The last gear of the tilt drive turns the shaft that carries the camera. Datum: the outer face of the shaft bearing's inner ring (15 mm bore, 17.9 mm outside), with distances positive outward.

The shaft beyond it is 12.92 mm across with two flats 9.92 mm apart, and ends at 3.8 mm. An M6 screw with a 17 mm washer goes into its end. The bearing's fixed housing is 29 mm across and reaches −0.1 mm; the bearing's outer ring is level with the datum. The housing stands on a fixed floor at −2.0 mm.

The driving pinion has 13 teeth, module 0.6, 20°, +0.3 shift, with its axis 23.4 mm away, from −1.75 to 3.25 mm. The ratio is 5:1. Beyond 3.25 mm a gear on the pinion's shaft comes within 9.0 mm of our axis. Another gear runs 20.4 mm from our axis, level with the teeth.

Worst torque is 6.75 N m, in grease. Two per head, 6,000 a year.

Torque decides the material. At a 19.5 mm pitch radius, 6.75 N m puts 346 N on a tooth. Over a 4.4 mm face that's about 346 / (4.4 × 0.6 × 0.4) = 330 MPa, so I choose sintered steel, hardened.

The ratio gives 65 teeth. With −0.3 shift the centre distance stays at 23.4 mm and the tips reach 19.9 mm, just inside the neighbouring gear.

To get that face width in so little depth, the rim reaches back over the bearing housing. A 30.5 mm recess clears the housing by 0.75 mm all round, and the web starts 0.3 mm clear of the bearing's outer ring.

The central hub is 17 mm across. It bears on the inner ring and misses the gear beside it by about 0.5 mm. It ends 0.5 mm beyond the shaft, so the screw clamps the wheel and not the shaft.

The bore is 13 mm with flats 10 mm apart, leaving 0.08 mm for retaining compound. Pressing forms teeth, recess and flats together, which suits 6,000 a year.

CAD program (CadQuery, mm):

```python
"""Tilt wheel. z points outward; the brief's datum, the outer face of the bearing's inner ring, is at z = 4.2 (SEAT_TOP)."""

from math import acos, cos, degrees, pi, radians, sin, tan
import cadquery as cq

WHEEL_MODULE = 0.6
SHIFT = 0.3
BACKLASH = 0.05
Z_WHEEL = 65
GEAR_LOW = 2.45
GEAR_MID = 7
WHEEL_BORE = 13
WHEEL_FLATS = 10
WHEEL_HUB = 17
WHEEL_TOP = 8.5
WHEEL_RECESS = 30.5
HUB_BEARING = (15, 24, 5)
SEAT_LIP = -0.8
SEAT_TOP = SEAT_LIP + HUB_BEARING[2]


def polar(r, angle):
    return r * cos(radians(angle)), r * sin(radians(angle))


def boss(d, z0, z1):
    """A round boss, d across, from z0 to z1."""
    return cq.Workplane("XY", origin=(0, 0, z0)).circle(d / 2).extrude(z1 - z0)


def flatted(d, across, z0, z1):
    flats = cq.Workplane("XY", origin=(0, 0, z0)).rect(d + 1, across).extrude(z1 - z0)
    return boss(d, z0, z1).intersect(flats)


def tip_d(module, z, shift=0):
    return module * (z + 2 + 2 * shift)


def gear(module, z, z0, z1, shift=0):
    """An involute spur gear of 20 degrees, with a tooth on +x; its root lies outside the base circle."""
    pitch, pressure = module * z / 2, radians(20)
    base, tip, root = pitch * cos(pressure), tip_d(module, z, shift) / 2, pitch - module * (1.25 - shift)
    mid = (root + tip) / 2

    def half(r):
        roll = acos(base / r)
        return degrees((pi / 2 + 2 * shift * tan(pressure)) / z - BACKLASH / 2 / pitch + tan(pressure) - pressure - tan(roll) + roll)

    outline = cq.Workplane("XY", origin=(0, 0, z0)).moveTo(*polar(root, half(root) - 360 / z))
    for a in (360 * k / z for k in range(z)):
        outline = (
            outline.lineTo(*polar(root, a - half(root)))
            .threePointArc(polar(mid, a - half(mid)), polar(tip, a - half(tip)))
            .lineTo(*polar(tip, a + half(tip)))
            .threePointArc(polar(mid, a + half(mid)), polar(root, a + half(root)))
        )
    return outline.close().extrude(z1 - z0)


WHEEL_LOW, WHEEL_WEB = GEAR_LOW + 0.15, SEAT_TOP + 0.3

result = (
    gear(WHEEL_MODULE, Z_WHEEL, WHEEL_LOW, GEAR_MID, -SHIFT)
    .cut(boss(WHEEL_RECESS, WHEEL_LOW, WHEEL_WEB))
    .union(boss(WHEEL_HUB, SEAT_TOP, WHEEL_TOP))
    .cut(flatted(WHEEL_BORE, WHEEL_FLATS, SEAT_TOP, WHEEL_TOP))
)
```
